This part blinks over the left eye of a dinosaur figure that works outdoors. Take a steel bulkhead as datum. A fixed 9.525 mm pin stands 62 mm out of it toward the snout. The eye is a ball of 46 mm radius on the same axis, centred 80.65 mm out, and its flat back starts at 35.65 mm. The surrounding hide leaves a faceted spherical socket about the eye's centre, with its corners at 53 mm radius and the middles of its flats at 52 mm. From the bulkhead to the socket, a pocket in the hide makes room for hub, lever and link: it reaches 28 mm outward of the pin's axis, 48 mm below it and 42 mm above. A link runs just beyond 13 mm from the bulkhead and is held by an M4 shoulder screw 30 mm from the pin's axis. That screw lies 60 degrees below the outward level with the eye open, and swings 60 degrees further to close it. The link can pull with 100 N. Closed, the lid must cover from 25 degrees below the outward level to 50 above. Build 20 a year.

Between the eye at 46 mm and the socket's flats at 52 mm there are 6 mm for the lid and its play. A 3 mm shell with an inner radius of 47.5 mm leaves 1.5 mm over the eye and at least 1.5 mm under the hide.

The shell spans 85 degrees about the pin. Closed, it reaches from 27 degrees below the level to 58 above. Shell, hub and lever are one piece, which powder printing in PA12 makes without supports or a mould, and 20 a year would not pay for one.

The 20 mm hub turns directly on the pin with 0.3 mm play in the bore. It starts 0.3 mm off the bulkhead and ends 0.4 mm short of the eye, so the two keep it in place endways. The lever is 8 mm thick, with a 5 mm hole for a brass M4 insert, because a screw worked by every blink would wear a thread in nylon.

CAD program (FreeCAD, mm):

```python
"""Left eyelid."""

import math

import FreeCAD as App
import Part
from FreeCAD import Vector

EYE_AT = (-592, 208, -67)  # the eye's centre, from the hinge between head and neck; x runs toward the tail
BLINK = 60
EYE_R, LID_GAP, LID_WALL, LID_EDGE, LID_SPAN = 46, 1.5, 3, 33, 85
PLATE = 6.35
SKULL_FRONT = 505
LID_LEVER = 30
LID_HUB = (5, 13)
EYE_PIN_D = 9.525
EYE_OUT = -EYE_AT[0] - SKULL_FRONT - PLATE  # from the bulkhead to the eye's centre
INSERT = (4, 5, 8)


def sind(a):
    return math.sin(math.radians(a))


def cosd(a):
    return math.cos(math.radians(a))


def polar(r, a, at=(0, 0)):
    return (at[0] + r * cosd(a), at[1] + r * sind(a))


def heading(a, b):
    return math.degrees(math.atan2(b[1] - a[1], b[0] - a[0]))


def lid_pin(side):
    return polar(LID_LEVER, -90 - side * BLINK / 2)


def tangents(circles):
    """The straight edges of an outline that runs anticlockwise round circles (x, y, radius); a negative radius is a hollow."""
    for (*a, r), (*b, s) in zip(circles, circles[1:] + circles[:1]):
        normal = heading(a, b) - math.degrees(math.acos((r - s) / math.dist(a, b)))
        yield polar(r, normal, a), polar(s, normal, b)


def outline_face(start, end, z):
    """The outline round two circles (x, y, radius), at height z."""
    (a, b), (c, d) = tangents([start, end])
    along = heading(start, end)
    tip = polar(end[2], along, end)
    back = polar(start[2], along + 180, start)
    a, b, tip, c, d, back = (Vector(*p, z) for p in (a, b, tip, c, d, back))
    return Part.Face(Part.Wire([
        Part.LineSegment(a, b).toShape(),
        Part.Arc(b, tip, c).toShape(),
        Part.LineSegment(c, d).toShape(),
        Part.Arc(d, back, a).toShape(),
    ]))


def lid_point(r, a):
    x, z = polar(r, a, (0, EYE_OUT))
    return Vector(x, 0, z)


inner, outer = EYE_R + LID_GAP, EYE_R + LID_GAP + LID_WALL
low, high = -82, -82 + 150
middle = (low + high) / 2
profile = Part.Face(Part.Wire([
    Part.Arc(*(lid_point(outer, a) for a in (low, middle, high))).toShape(),
    Part.LineSegment(lid_point(outer, high), lid_point(inner, high)).toShape(),
    Part.Arc(*(lid_point(inner, a) for a in (high, middle, low))).toShape(),
    Part.LineSegment(lid_point(inner, low), lid_point(outer, low)).toShape(),
]))
lid = profile.revolve(Vector(0, 0, 0), Vector(0, 0, 1), LID_SPAN)
lid.rotate(Vector(0, 0, 0), Vector(0, 0, 1), LID_EDGE)

hub = Part.makeCylinder(10, EYE_OUT - EYE_R + 0.3, Vector(0, 0, 0.3))
lever = outline_face((0, 0, 9), (*lid_pin(-1), 6), LID_HUB[0]).extrude(Vector(0, 0, LID_HUB[1] - LID_HUB[0]))
part = lid.fuse([hub, lever]).removeSplitter()

part = part.cut(Part.makeCylinder(EYE_PIN_D / 2 + 0.15, EYE_OUT))
part = part.cut(Part.makeCylinder(INSERT[1] / 2, LID_HUB[1], Vector(*lid_pin(-1), 0)))

result = part.removeSplitter()
Part.show(result)
```
